A 40 L pesticide tank on a drone has a wide screw lid. It has to stay tight while the liquid sloshes, and it is opened at every refill.

Radii are from the neck's axis, heights from the neck's top face.

- Neck: moulded HDPE, flat from radius 88 to 98.5 mm, then rounded off to 104.5 mm. It may be slightly uneven.
- Strainer: its flange lies on the neck out to radius 90.5 mm and is 2.1 mm thick.
- Lid, screwed home: its ceiling is 2.5 mm up. Its bore has a radius of 105.5 mm, with a groove 4.2 mm high under the ceiling, out to 108.8 mm.
- The lid is tightened by hand.
- The seal must not fall out when the lid is off.
- 400 a year.

A hand-tight lid can't press a solid rubber ring of this size into an uneven neck. Closed-cell sponge follows the neck with little force and doesn't soak up liquid. At 3.5 mm thick it is squeezed to 2.5 mm, or 29%. The flat part of the neck under it is about 2,700 mm², and at some 0.055 MPa that asks about 150 N from the lid. The neck's rounded edge squeezes the sponge too, less and less out to radius 101.8 mm, and adds about 80 N. At a friction of 0.3 on thread and neck, the 230 N take some 14 N m, which two hands can give on so wide a lid.

The inner radius is 94 mm, which leaves 3.5 mm to the strainer's flange, so the gasket can't ride up on it. It still covers 4.5 mm of flat neck. The outer radius is 108.5 mm, 3 mm more than the lid's bore. The ring is pressed past the bore and springs out into the groove. A ring only 1 mm larger than the bore is not sure to stay there when the lid is off: the groove leaves it 2.3 mm of play, so it can slide to one side until its far edge lies 1.3 mm inside the bore and drops out. At 108.5 mm the play is 0.3 mm, which keeps at least 2.7 mm of the ring in the groove all round.

It is a flat ring, so a steel-rule die cuts it from sponge strip. At 400 a year a moulded seal would not repay its tool, and a worn ring is cheap to replace.

The part in FreeCAD (millimetres):

```python
"""Lid gasket."""

import FreeCAD as App
import Part
from FreeCAD import Vector

NECK_R = 104.5
THREAD_PLAY = 1
LID_BORE = NECK_R + THREAD_PLAY
LID_GASKET = (94, LID_BORE + 3, 3.5)  # radii and thickness; closed-cell sponge, which about 230 N squeeze by 29% on the neck


def ring(inner, outer, height, low=0):
    base = Vector(0, 0, low)
    return Part.makeCylinder(outer, height, base).cut(Part.makeCylinder(inner, height, base))


result = ring(*LID_GASKET)
Part.show(result)
```
